This panel closes the front of a circuit breaker's cradle and gathers the controls that move the breaker in and out. Measure x from the middle, z from the shelf, depth back from the panel's face.

- Cradle wall: 38 deep, with M5 nuts at (-136, 27) and (136, 16).
- Spindle head: 18 diameter, at (0, 22), starting 14 deep; a 16 mm crank must reach it.
- Pointer: 22 diameter with a 10 mm hub, at (-44.5, 22). It turns 45° per position; mark all three.
- Stored crank: 16 diameter, at (-99.5, 19), 3 proud; fingers must grip it.
- Padlock slide: 5 wide, z 6 to 37, at x = 30, pulled by fingers.
- Release button: 12 diameter with a 15 mm collar behind, at (97.5, 22).
- Two future key locks, 15 x 22 and 14 deep, at x = 53.5 and 75.5.

The cubicle door's opening is 302 x 47. Indoor use, finger loads, flame-retardant, 2,000 a year.

Seven controls at different depths would mean a stack of machined pieces. One injection moulding in PC-ABS V0 holds them all, and 2,000 a year carries the tool.

The body is 292 x 45 mm, inside the door's opening, with a raised field of 247 x 37 mm in front. The shell's walls are 2.5 mm, those round the recesses 1.6 to 2.5 mm. Every recess gets its own wall behind it, so the face has no open holes into the drive beyond those that the controls need. Most faces along the draw have 0.5° of draft.

A 20 mm tube, 30 deep, leads the crank onto the spindle and clears its head by at least 0.7 mm all round. The crank's bore is 18 mm at first, then 16.6 mm, which steadies it. Round the crank a scoop 6 deep lets fingers in; the slide has one 5 deep. The pointer lies in a 3 mm dish beside three sunk dots. The dots are all alike, and alone they would let a breaker that is still connected pass for an isolated one. So "connected", "test" and "disconnected" are pad-printed to their left after moulding, from the top down, in letters 2 mm high, white on the dark grey plastic. The longest word takes about 17 of the 20 mm between its dot and the crank's scoop. The release button's collar stops behind the 12.5 mm hole. Two deep wells sink the screw heads to 3 mm floors near the cradle wall.

The key lock seats are 15.6 x 22.6 mm at the mouth. Draft makes them 0.24 mm narrower at the floor, so seats of 15 x 22 mm wouldn't let the locks in; these leave them 0.36 mm of play there.

The part in FreeCAD (millimetres):

```python
"""Racking panel."""

import math
import FreeCAD as App
import Part
from FreeCAD import Vector

DRAFT = 0.5
BASE_FRONT = 38
BASE_HIGH = 45
PANEL_Z, PANEL_WALL, PANEL_FLOORS = 22, 2.5, (3, 5, 30)  # the floors of pointer, padlock recess and crank socket
CRANK_X, CRANK_Z, POINTER_X, PADLOCK_X, RELEASE_X = -99.5, 19, -44.5, 30, 97.5
PANEL_SCREWS = [(-136, 27), (136, 16)]
SCOOP_Z = (4.5, 38.5)
SCOOPS = [(-121.5, -76.5, 6), (18, 44, PANEL_FLOORS[1])]
CRANK_D = 16


def polar(about, radius, angle):
    return about[0] + radius * math.cos(math.radians(angle)), about[1] + radius * math.sin(math.radians(angle))


def bearing(start, end):
    return math.degrees(math.atan2(end[1] - start[1], end[0] - start[0]))


def outline(*corners):
    """A convex polygon of corners (u, v), or (u, v, radius) where they are rounded, listed anticlockwise.

    Each corner becomes (centre, radius, start angle, sweep).
    """
    rounds = []
    for before, corner, after in zip(corners[-1:] + corners[:-1], corners, corners[1:] + corners[:1]):
        radius = corner[2] if len(corner) > 2 else 0
        start = bearing(before, corner) - 90
        sweep = (bearing(corner, after) - 90 - start) % 360
        centre = polar(corner, -radius / math.cos(math.radians(sweep / 2)), start + sweep / 2)
        rounds.append((centre, radius, start, sweep))
    return rounds


def rect(u0, u1, v0, v1, radius=0):
    return outline((u0, v0, radius), (u1, v0, radius), (u1, v1, radius), (u0, v1, radius))


def slot(start, end, width):
    angle = bearing(start, end)
    return [(start, width / 2, angle + 90, 180), (end, width / 2, angle - 90, 180)]


def section(rounds, y, inset):
    """The wire of the outline at y, drawn in by inset."""
    runs = []
    for centre, radius, start, sweep in rounds:
        if radius:
            points = [polar(centre, radius - inset, start + sweep * k / 2) for k in range(3)]
        else:
            points = [polar(centre, -inset / math.cos(math.radians(sweep / 2)), start + sweep / 2)]
        runs.append([Vector(u, y, v) for u, v in points])
    edges = []
    for run, following in zip(runs, runs[1:] + runs[:1]):
        if len(run) == 3:
            edges.append(Part.Arc(*run).toShape())
        edges.append(Part.makeLine(run[-1], following[0]))
    return Part.Wire(edges)


def pad(start, end, rounds, draft=0):
    """Extrudes the outline from start to end along y; with draft it narrows on the way."""
    inset = abs(end - start) * math.tan(math.radians(draft))
    return Part.makeLoft([section(rounds, start, 0), section(rounds, end, inset)], True, True)


def discs(start, end, diameter, places, draft=0):
    """Round pads from start to end along y, one at each place (x, z)."""
    radius, length = diameter / 2, end - start
    shapes = []
    for x, z in places:
        base, along = Vector(x, start, z), Vector(0, 1, 0)
        if draft:
            tip = radius - length * math.tan(math.radians(draft))
            shapes.append(Part.makeCone(radius, tip, length, base, along))
        else:
            shapes.append(Part.makeCylinder(radius, length, base, along))
    return shapes


def scoop(left, right, deep, wall=0):
    """A rounded finger recess in the racking panel, or its wall."""
    low, high = SCOOP_Z
    hollow = pad(wall, wall + deep + 1, rect(left - 0.6 * wall, right + 0.6 * wall, low - 1, high + 1), 3)
    x = left - wall
    start, middle, end = Vector(x, wall, low), Vector(x, wall + deep, (low + high) / 2), Vector(x, wall, high)
    segment = Part.Face(Part.Wire([Part.Arc(start, middle, end).toShape(), Part.makeLine(end, start)]))
    return hollow.common(segment.extrude(Vector(right - left + 2 * wall, 0, 0)))


wall, face, spindle, pointer, release = PANEL_WALL, 9, (0, PANEL_Z), (POINTER_X, PANEL_Z), (RELEASE_X, PANEL_Z)
crank, key_holes, (dial, recess, socket) = (CRANK_X, CRANK_Z), [(53.5, PANEL_Z), (75.5, PANEL_Z)], PANEL_FLOORS

piece = pad(BASE_FRONT, face, outline((-146, 0, 3), (146, 0, 3), (146, 40), (141, BASE_HIGH), (-141, BASE_HIGH), (-146, 40)), DRAFT)
piece = piece.makeFillet(1.2, [e for e in piece.Edges if e.CenterOfMass.y < face + 0.01])
piece = piece.fuse(pad(face, 0, rect(-123.5, 123.5, 3, 40, 1), DRAFT)).removeSplitter()
piece = piece.makeFillet(0.6, [e for e in piece.Edges if e.CenterOfMass.y < 0.01])
piece = piece.cut(pad(BASE_FRONT, face + wall, outline((-143.5, wall, 1), (143.5, wall, 1), (143.5, BASE_HIGH - wall, 5), (-143.5, BASE_HIGH - wall, 5)), DRAFT))
piece = piece.cut(pad(face + wall, wall, rect(-121, 121, 3 + wall, 40 - wall, 1), DRAFT))

# Walls behind the recesses
walls = [scoop(*size, wall) for size in SCOOPS]
walls.append(pad(wall, recess + wall, rect(PADLOCK_X - 4.5, PADLOCK_X + 4.5, 4, 39), DRAFT))
walls += discs(wall, 22 + wall, 22, [crank], DRAFT)
walls += discs(22, BASE_FRONT, CRANK_D + 5, [crank], DRAFT)
walls += discs(wall, dial + wall, 27, [pointer], DRAFT)
walls += discs(wall, socket, 25, [spindle], DRAFT)
walls += [pad(wall, 14 + wall, slot((x, z - 3.5), (x, z + 3.5), 19.2), DRAFT) for x, z in key_holes]
walls += discs(face + wall, BASE_FRONT, 16.5, PANEL_SCREWS, DRAFT)
piece = piece.fuse(walls).removeSplitter()

# Crank store, pointer, crank socket, padlock recess, key lock seats, release button and screws
hollows = [scoop(*size) for size in SCOOPS]
hollows += discs(0, 22, 18, [crank], DRAFT)
hollows += discs(22, BASE_FRONT, CRANK_D + 0.6, [crank], DRAFT)
hollows += discs(0, dial, 22.5, [pointer])
hollows += discs(dial, dial + wall, 10.3, [pointer], DRAFT)
hollows += discs(0, 0.4, 2.5, [polar(pointer, 14.5, angle) for angle in (135, 180, 225)])  # connected, test, disconnected: printed beside them
hollows += discs(0, socket, 20, [spindle], DRAFT)
hollows.append(pad(0, recess + wall, rect(PADLOCK_X - 2.9, PADLOCK_X + 2.9, 5.6, 37.4), DRAFT))
hollows += [pad(0, 14, slot((x, z - 3.5), (x, z + 3.5), 15.6), DRAFT) for x, z in key_holes]  # locks of 15 x 22 reach the floor despite the draft
hollows.append(pad(0, 0.6, rect(45, 86, 5, 38, 0.5)))  # sunk field round the key lock seats
hollows += discs(0, wall, 12.5, [release])
hollows += discs(face, BASE_FRONT - 3, 13, PANEL_SCREWS, DRAFT)
hollows += discs(face, BASE_FRONT, 5.5, PANEL_SCREWS)
piece = piece.cut(hollows)

result = piece.removeSplitter()
Part.show(result)
```
